The cutter motor of a mower, 6.2 kg with its brake and up to 9.5 N m at 3400 rpm, needs a stiff seat on a deck roof of only 3 mm steel sheet. Measured from the motor's axis, its flange is 174 mm across with a 70 mm pilot 5 mm deep, and four M8 screws on a 156 mm circle, at 45 degrees to the machine's length, reach 10 mm below the flange; the roof has a 71 mm hole on the axis and 10 mm holes under the screws, and two upright steel ribs cross it with their near faces 88 mm ahead of and behind the axis. The place is wet and shaken, and 300 seats are made a year.

The seat spans the gap between the ribs: a square of 176 mm touches both, so it can be welded to them as well as to the roof. The flange passes only 1 mm from each rib, and a bead there would lift the motor; so the welds to the ribs, 4 mm at most, keep to the ends and leave the middle 60 mm of each side bare. The motor's load then goes into the ribs and not only into thin sheet. The square also supports the whole 174 mm flange.

It is cut by laser from 8 mm S235. That gives the M8 screws one diameter of thread, while the 5 mm pilot stays inside the thickness. Torque is no problem: 9.5 N m over four screws at 78 mm radius is 30 N each.

The bore is 70.4 mm, a loose fit that centres the motor. The four threads are drilled and tapped after welding, so that heat cannot pull them off their circle. They run right through, and the screw tips pass into the roof's clearance holes. The corners are rounded to 10 mm.

The model, in CadQuery:

```python
"""Motor ring. Square, so that it is welded to both ribs."""

import cadquery as cq

THICK_PLATE = 8
RING_W = 176
CUTTER_PILOT = 70
CUTTER_PCD = 156

result = (
    cq.Workplane("XY")
    .rect(RING_W, RING_W)
    .extrude(THICK_PLATE)
    .edges("|Z")
    .fillet(10)
    .cut(cq.Workplane("XY").circle(CUTTER_PILOT / 2 + 0.2).extrude(THICK_PLATE))
    .cut(
        cq.Workplane("XY")
        .polarArray(CUTTER_PCD / 2, 45, 360, 4)
        .circle(4)  # M8
        .extrude(THICK_PLATE)
    )
)
```
